- Clamps a plug-in unit to the rails of a bus duct. Tightening one screw must draw the unit towards the duct.
- Dimensions in mm: depth behind the unit's rear wall; y inward from the outer face of the bracket that it lies on; z along the duct from the bracket's middle.
- Bracket: a flat leg, 24 deep, with an M6 bolt at depth 14, z −4.
- Rail: front at depth 24. Allow for a back edge anywhere from 33 to 34.5 deep, subject to a trial fit.
- The slackened jaw moves out by 10, and must then be clear of the rail.
- It must not spin on its single bolt.
- Load: the unit's 77 N, in the worst case all on one jaw and pulling straight off the duct.
- Four per unit, 4,000 a year; indoors, with dust.

To pull the unit in while the bolt pulls sideways, the hook is raked by 15 degrees. Its tip lies deeper than its root, so as it slides behind the rail each millimetre of travel draws the unit in by tan 15 = 0.27 mm. The slope also takes up the spread in the rail's back edge. The hook reaches 9.3 mm inward, so 10 mm of travel frees it.

The jaw is laser cut from 2.5 mm S355, bent once and zinc plated. The hook is a 20 mm tongue with 2 mm of relief on each side, so it bends without tearing the plate. With all 77 N at its tip, 10.6 mm from the root, the stress is 77 x 10.6 / (20 x 2.5² / 6) = 39 MPa, about a ninth of yield.

The bolt loads the hook far more, and sets its width. The jaw tilts on the bracket's bend; the bolt pulls 9 mm from there and the rail pushes on the hook's tip with a lever of about 18 mm, so the tip takes half the bolt's pull. At only 1 N·m the bolt pulls 1 / (0.2 x 0.006) = 833 N, and the hook's stress is 417 x 10.6 / (20 x 2.5² / 6) = 212 MPa, against a yield of 355. An 8 mm tongue would reach 530 MPa and bend. The plate is stressed most across the bolt hole, where 27.4 mm of its width is left: at most 833 x 9 / (27.4 x 2.5² / 6) = 263 MPa. An M6 bolt can take far more than 1 N·m, so the laser also engraves "MAX 1 N·m" on the outer face beside the hole, deep enough to show through the zinc. A fitter who ignores it can still bend the jaw.

The plate's 34 mm front edge lies 0.4 mm from the unit's wall and stops the jaw after a few degrees of turn. The bolt hole is 6.6 mm.

CAD program (OpenSCAD, mm):

```openscad
// Jaw. x is minus the depth behind the unit's rear wall; y and z are as in the brief.

$fn = 96;

THICK = 2.5;
CLAMP_H = 34;
JAW_REACH = 37.5;
HOOK_L = 9;
HOOK_RAKE = 15;
CLAMP_BOLT = [-14, -4];  // x, z on the bracket's leg
GAP = 0.2;

hook_x = 3 - JAW_REACH;
hook_w = 20;  // the bolt's pull would bend a tongue of 8
relief = 2;

function ray(start, length, angle) = start + length * [cos(angle), sin(angle)];

function arc(centre, r, from, to, steps = 24) =
    [for (i = [0:steps]) ray(centre, r, from + (to - from) * i / steps)];

module rounded_rectangle(size, r) {
    offset(r) square(size - 2 * [r, r], center = true);
}

// The section of bent sheet: a flat foot along x from the root, and a leg at an angle to it
module bent(t, root, foot, leg, angle) {
    inner = t;
    centre = ray(root, (inner + t / 2) / sin(angle / 2), angle / 2);
    tip = ray(root, leg, angle);
    normal = angle + 90;
    polygon(concat(
        [root + [foot, -t / 2]],
        arc(centre, inner + t, 270, normal),
        [ray(tip, t / 2, normal), ray(tip, -t / 2, normal)],
        arc(centre, inner, normal, 270),
        [root + [foot, t / 2]]
    ));
}

module plate() {
    rotate([90, 0, 0])
        linear_extrude(THICK)
            difference() {
                translate([-JAW_REACH / 2 - GAP, 0])
                    rounded_rectangle([JAW_REACH - 2 * GAP, CLAMP_H], 1);
                translate([hook_x, 0])
                    square([4 * THICK + 2, hook_w + 2 * relief], center = true);
                translate(CLAMP_BOLT) circle(d = 6.6);  // the greatest torque is engraved beside it
            }
}

// the raked hook wedges behind the duct's rail
module hook() {
    root = [hook_x + THICK / 2, -THICK / 2];
    linear_extrude(hook_w, center = true)
        bent(THICK, root, hook_x + 8 - root[0],
             (HOOK_L - root[1]) / cos(HOOK_RAKE), 90 + HOOK_RAKE);
}

union() {
    plate();
    hook();
}
```
